- Job: close the belt drive on one side of a welding robot's forearm against spatter and dust (IP54, with a separate gasket).
- Datum: wrist axis; x toward the elbow, z up, y outward from the gasket.
- Forearm's rim: an arc of R66 round the axis, then corners at (78, -28), (260, 6), (450, 6), (450, 78), (384, 105), (240, 103) and (62, 62).
- Seven M4 threads at (-59, -14), (38, -48), (271, 11), (444.5, 11.5), (444.5, 74.5), (252, 98) and (26, 55).
- Inside: a pulley on the axis, 48.4 across, reaching y = 19.5; another at (270.5, 62), 42 across, reaching 18.5; a 9 mm belt between them.
- The forearm slides past clamps, so nothing may catch, and nothing may stand beyond y = 40.
- It comes off for belt service. 400 a year.

The cover is a shallow shell more than half a metre long, with a sloping crown and hollows for its screws. Folded sheet can't give that shape, and 400 a year hardly warrants a die, so it is sand cast in A356. Only the rim, the screw holes and one recess are machined.

The shell stands 25 mm high with a 4 mm top. Its sides lean in by 19 degrees and its corners are well rounded, so that it slides off a clamp and also draws easily from the sand.

The room inside is 21 mm deep, which would clear the wrist's pulley by only 1.5 mm of rough casting. A 56 mm recess is therefore milled there to 22 mm, for a sure 2.5 mm, and leaves 3 mm of metal.

The rim is 6 mm thick under the screw heads. Each head sits in a conical hollow, lower than the crown's top, but the screws are so near the edge that the hollows are open at the side. Cap screws, with heads 4 mm high, would miss the need that nothing may catch: six of the seven would stand 3 mm or more out of the sloping side. The cover is therefore held by M4 button-head screws, whose domed heads are 2.2 mm high and stand at most 0.2 mm beyond a straight line from the rim's edge to the crown's, so that a clamp slides over them. They are bought, and the model has only their holes and hollows.

The model, in build123d:

```python
"""Far cover. The wrist's axis is at x = -690, z = 0, and the gasket's outer face at y = 69; y grows outward."""

import math
from collections import namedtuple
from functools import cache
from build123d import *

Round = namedtuple("Round", "u v r")  # a hub that an outline wraps round; a negative radius is hollow


def polar(radius, angle, centre=(0, 0)):
    return (centre[0] + radius * math.cos(math.radians(angle)), centre[1] + radius * math.sin(math.radians(angle)))


def oblong(u0, v0, u1, v1, r=0):
    return [(u0, v0, r), (u1, v0, r), (u1, v1, r), (u0, v1, r)]


FOREARM = 690
STOCK, DRAFT = 3, 2  # how far short of its full depth the recess's cut begins; degrees of draft
LEAD_IN = 0.8
GASKET = 1
PITCH = {3: 0.5, 4: 0.7, 5: 0.8, 6: 1, 8: 1.25, 10: 1.5, 16: 1.5}  # M16 is the fine thread of a screw plug
CLEAR = {3: 3.4, 4: 4.5, 5: 5.5, 6: 6.6, 8: 9, 10: 11}
BARREL_FRONT = -236
FORK_HALF = 68
RING_FACE = BARREL_FRONT - 1
J5_AT = (-FOREARM, 0)
FORK_OUTLINE = [Round(*J5_AT, 66), (-612, -28, 60), (-430, 6, 300), (RING_FACE - 3, 6, 6), (RING_FACE - 3, 78, 8), (-306, 105, 15), (-450, 103, 15), (-628, 62, 90)]
COVER_SCREWS = [polar(61, 193, J5_AT), polar(61, -52, J5_AT), (-419, 11), (-245.5, 11.5), (-245.5, 74.5), (-438, 98), polar(61, 65, J5_AT)]  # M4 button heads; cap heads would stand out of the sloping side
COVER_RIM, COVER_DEPTH, COVER_WALL, COVER_SLOPE = 6, 25, 4, 19
PULLEY_WAY, PULLEY_WAY_DEPTH = 56, 22  # the covers are milled inside, over the wrist's pulleys, to this depth from the rim


def corners(outline, inset=0.0, least=1):
    """An anticlockwise outline of corners (u, v, radius) and hubs, moved in by inset, as (start, end, centre, signed radius) of each bend."""
    def normal(a, b):
        ra, rb = (p.r if isinstance(p, Round) else 0 for p in (a, b))
        angle = math.atan2(b[1] - a[1], b[0] - a[0]) - math.acos((ra - rb) / math.dist(a[:2], b[:2]))
        return complex(math.cos(angle), math.sin(angle))

    bends = []
    for before, point, after in zip(outline[-1:] + outline[:-1], outline, outline[1:] + outline[:1]):
        n0, n1, centre = normal(before, point), normal(point, after), complex(*point[:2])
        if isinstance(point, Round):
            radius = point.r - inset
        else:
            turn = n1 / n0
            radius = point[2] and (max(point[2] - inset, least) if turn.imag > 0 else min(-point[2] - inset, -least))
            centre -= (inset + radius) * (n0 + n1) / (1 + turn.real)
        bends.append((centre + radius * n0, centre + radius * n1, centre, radius))
    return bends


def level(axis, at):
    """The plane square to an axis; its u and v are the other two coordinates, in the order x, y, z."""
    return {"X": Plane.YZ.offset(at), "Y": Plane.XZ.offset(-at), "Z": Plane.XY.offset(at)}[axis]


def sketch(outline, axis="Z", at=0.0, inset=0.0):
    if len(outline) == 1:
        return Face(Wire.make_circle(outline[0].r - inset, level(axis, at).shift_origin(point(axis, outline[0][:2], at))))
    plane, bends, edges = level(axis, at), corners(outline, inset), []
    spot = lambda p: plane.from_local_coords((p.real, p.imag))
    for (start, end, centre, radius), following in zip(bends, bends[1:] + bends[:1]):
        if abs(end - start) > 1e-6:
            bulge = (end - start) * (-1j if radius > 0 else 1j)
            edges.append(Edge.make_three_point_arc(spot(start), spot(centre + bulge / abs(bulge) * abs(radius)), spot(end)))
        if abs(following[0] - end) > 1e-6:
            edges.append(Edge.make_line(spot(end), spot(following[0])))
    return Face(Wire(edges))


def point(axis, spot, at):
    return level(axis, at).from_local_coords(spot)


def way(side):
    return Vector(*(float(side[0] + "1") * (side[1] == name) for name in "XYZ"))


def drafted(outline, axis, start, end, edge=0.0, draft=DRAFT, inset=0.0):
    """An outline drawn from start to end with draft, its far edge rounded."""
    lean = abs(end - start) * math.tan(math.radians(draft))
    with BuildPart() as block:
        loft([sketch(outline, axis, start, inset), sketch(outline, axis, end, inset + lean)], ruled=True)
        if edge:
            fillet(block.faces().sort_by(Axis((0, 0, 0), way("+" + axis) * (end - start)))[-1].edges(), edge)
    return block.part


def section(profile):
    """Half the section of a round piece, from corners (radius, height) or (radius, height, rounding)."""
    points = [(*p, 0)[:3] for p in profile]
    area = sum(a[0] * b[1] - b[0] * a[1] for a, b in zip(points, points[1:] + points[:1]))
    return sketch(points if area > 0 else points[::-1], "Y")


def turned(profile, axis="Z", centre=(0, 0)):
    along = way("+" + axis)
    return Solid.revolve(section(profile), 360, Axis.Z).moved(Location(Plane(point(axis, centre, 0), x_dir=level(axis, 0).x_dir, z_dir=along)))


Cut = namedtuple("Cut", "kind side spots d top floor cored", defaults=[0])
DRILL_TIP = math.tan(math.radians(20)) / 2  # a 140 degree point, in diameters


def pilot_floor(cut):
    """Where the full diameter of a tapped or reamed hole's drill ends."""
    return cut.floor - float(cut.side[0] + "1") * {"tap": 2.5 * PITCH.get(cut.d, 0), "ream": 1.5}.get(cut.kind, 0)


def pilot_d(cut):
    return round((cut.d - {"tap": PITCH.get(cut.d, 0), "ream": 0.2}.get(cut.kind, 0)) * 10 + 0.01) / 10


def machine(cuts, frame=Location()):
    """Takes the machined features out of the piece that is being built; slanted holes are given in a frame of their own."""
    for cut in cuts.values():
        axis, out, r = cut.side[1], float(cut.side[0] + "1"), cut.d / 2
        if cut.kind in ("face", "pocket"):
            extrude(sketch(cut.spots, axis, cut.floor), abs(cut.top - cut.floor), dir=way(cut.side), mode=Mode.SUBTRACT)
            continue
        profile = [(0, cut.top), *([(r + LEAD_IN, cut.top), (r, cut.top - out * LEAD_IN)] if cut.kind == "seat" else [(r, cut.top)]), (r, cut.floor)]
        if cut.kind == "sink":
            profile[-1] = (cut.cored / 2, cut.floor)
        if cut.kind in ("tap", "ream"):
            profile += [(pilot_d(cut) / 2, cut.floor), (pilot_d(cut) / 2, pilot_floor(cut))]
        profile.append((0, pilot_floor(cut) - out * pilot_d(cut) * DRILL_TIP * (cut.kind in ("drill", "tap", "ream"))))
        add([frame * turned(profile, axis, spot) for spot in cut.spots], mode=Mode.SUBTRACT)


COVER_FACE = FORK_HALF + GASKET
CROWN_OUTLINE = [p if isinstance(p, Round) else (*p[:2], max(p[2], 19)) for p in FORK_OUTLINE]


@cache
def cover_body(side):
    """side: -1 for the near cover, 1 for the far one."""
    rim, top = side * (COVER_FACE + COVER_RIM), side * (COVER_FACE + COVER_DEPTH)
    with BuildPart() as body:
        add(drafted(CROWN_OUTLINE, "Y", rim - side, top, edge=4, inset=3.5, draft=COVER_SLOPE))
        add([turned([(0, rim - side * 2), (5.5, rim - side * 2), (9.5, top + side), (0, top + side)], "Y", spot) for spot in COVER_SCREWS], mode=Mode.SUBTRACT)
        add(drafted(FORK_OUTLINE, "Y", side * (COVER_FACE - 2), rim, edge=1, inset=0.3))
    return body.part


@cache
def cover_room(side):
    low, high = side * (COVER_FACE - 5), side * (COVER_FACE + COVER_DEPTH - COVER_WALL)
    with BuildPart() as room:
        add(drafted(CROWN_OUTLINE, "Y", low, high, edge=2, inset=7.5, draft=13))
        add([turned([(0, low - side), (6, low - side), (13, high + side), (0, high + side)], "Y", spot) for spot in COVER_SCREWS], mode=Mode.SUBTRACT)
    return room.part


def cover_cuts(side):
    inner = "-Y" if side > 0 else "+Y"
    return {
        "rim": Cut("face", inner, oblong(-780, -90, -220, 130), 0, side * (COVER_FACE - 6), side * COVER_FACE),
        "pulley way": Cut("bore", inner, [J5_AT], PULLEY_WAY, side * (COVER_FACE + PULLEY_WAY_DEPTH - STOCK), side * (COVER_FACE + PULLEY_WAY_DEPTH)),
        "screw holes": Cut("drill", inner, COVER_SCREWS, CLEAR[4], side * COVER_FACE, side * (COVER_FACE + COVER_RIM + 0.5)),
    }


side = 1

with BuildPart() as cover:
    add(cover_body(side))
    add(cover_room(side), mode=Mode.SUBTRACT)
    machine(cover_cuts(side))

result = cover.part
```
